A toy aircraft's hollow tail cone has to be centred and glued on the flat rear end of its cabin. This part makes that joint. Heights z are from the table, widths from the middle line.

- Cone's mouth: 54.7 wide inside, from z = 31.8 to 61.5, parallel for 4 mm of depth. Inner corners are R2.4 above and R1 below.
- Cabin's rear bulkhead: flat, glued to the part's front face.
- A shelf's tenon, 10 wide and 3 thick, comes through the bulkhead at z = 48.5 to 51.5 and reaches 3 mm beyond it. It must be glued in here too.
- Load: 30 N sideways on the tail, 137 mm behind the joint.
- As light as is practical, since weight here tips the toy on its tail.
- Five a year.

The mouth is parallel for 4 mm, so a flat plate of 3 mm plywood fits inside it, and the laser cuts it in one pass. The outline is 54.4 x 29.4 mm, about 0.15 mm smaller a side than the mouth, which leaves room for glue. One corner radius of 2.3 mm clears the cone's inner corners above and below.

The side load makes 30 x 137 = 4,110 Nmm. Across 54 mm that is 76 N at each side edge. The straight part of an edge gives about 75 mm² of glue, so the joint sees about 1 MPa.

A 10.2 x 3.2 mm mortise takes the tenon, which lines the plate up with the cabin before the glue sets. Below it, a 40 x 8 mm window with R2 corners takes out weight and leaves the glued rim whole.

The part in CadQuery (millimetres):

```python
"""Cone former, drawn lying flat: x is the width from the middle line, y the height from the table (the brief's z), and z the thickness.

Where a function takes y, that y runs aft along the toy instead.
"""

import cadquery as cq

SHEET = 3
FIT = 0.1  # a side, round the shelf's tenon
PRINT_FIT = 0.15  # a side, where a printed piece mates
SLOT = SHEET + 2 * FIT  # for sheet up to 3.2; glue fills the play round thinner sheet
HALF_W = 29.5
FLOOR_Z = 30
CABIN_REAR = 73
SILL_R = 1
FRAME_WINDOW_W, FRAME_WINDOW_H, FRAME_WINDOW_Z = 40, 8, 41.5
CORNER_R = 2  # of lightening holes
SHELF_Z = 48.5
SHELF_TENON = 10
CONE_ROOT = (CABIN_REAR, HALF_W, FLOOR_Z, 63.5, SILL_R, 4)
CONE_END = (205, 12, 38, 51.5, 4, 4.5)
CONE_WALL = 1.6
CONE_MOUTH = 4
TAIL_R = 1


def frame_openings():
    """The mortise for the shelf's tenon, and the lightening hole below it."""
    mortise = (
        cq.Workplane("XY")
        .center(0, SHELF_Z + SHEET / 2)
        .rect(SHELF_TENON + 2 * FIT, SLOT)
        .extrude(SHEET)
    )
    window = (
        cq.Workplane("XY")
        .center(0, FRAME_WINDOW_Z)
        .rect(FRAME_WINDOW_W, FRAME_WINDOW_H)
        .extrude(SHEET)
        .edges("|Z")
        .fillet(CORNER_R)
    )
    return mortise.union(window)


def inside(y, half, bottom, top, lower_r, upper_r, wall):
    """The row of the room behind a wall."""
    return y, half - wall, bottom + wall, top - wall, max(lower_r - wall, TAIL_R), max(upper_r - wall, TAIL_R)


def cone_at(y):
    """Half width, bottom, top and corner radii of the tail cone at y."""
    share = (y - CONE_ROOT[0]) / (CONE_END[0] - CONE_ROOT[0])
    return [a + (b - a) * share for a, b in zip(CONE_ROOT[1:], CONE_END[1:])]


def room_at(y, wall=CONE_WALL):
    """The row of the room inside the cone; its mouth is parallel, to take the former."""
    return inside(y, *cone_at(max(y, CABIN_REAR + CONE_MOUTH)), wall)


# Spigot for the tail cone
_, half, bottom, top, _, radius = room_at(CABIN_REAR, CONE_WALL + PRINT_FIT)
former = (
    cq.Workplane("XY")
    .center(0, (bottom + top) / 2)
    .rect(2 * half, top - bottom)
    .extrude(SHEET)
    .edges("|Z")
    .fillet(radius)
    .cut(frame_openings())
)

result = former
```
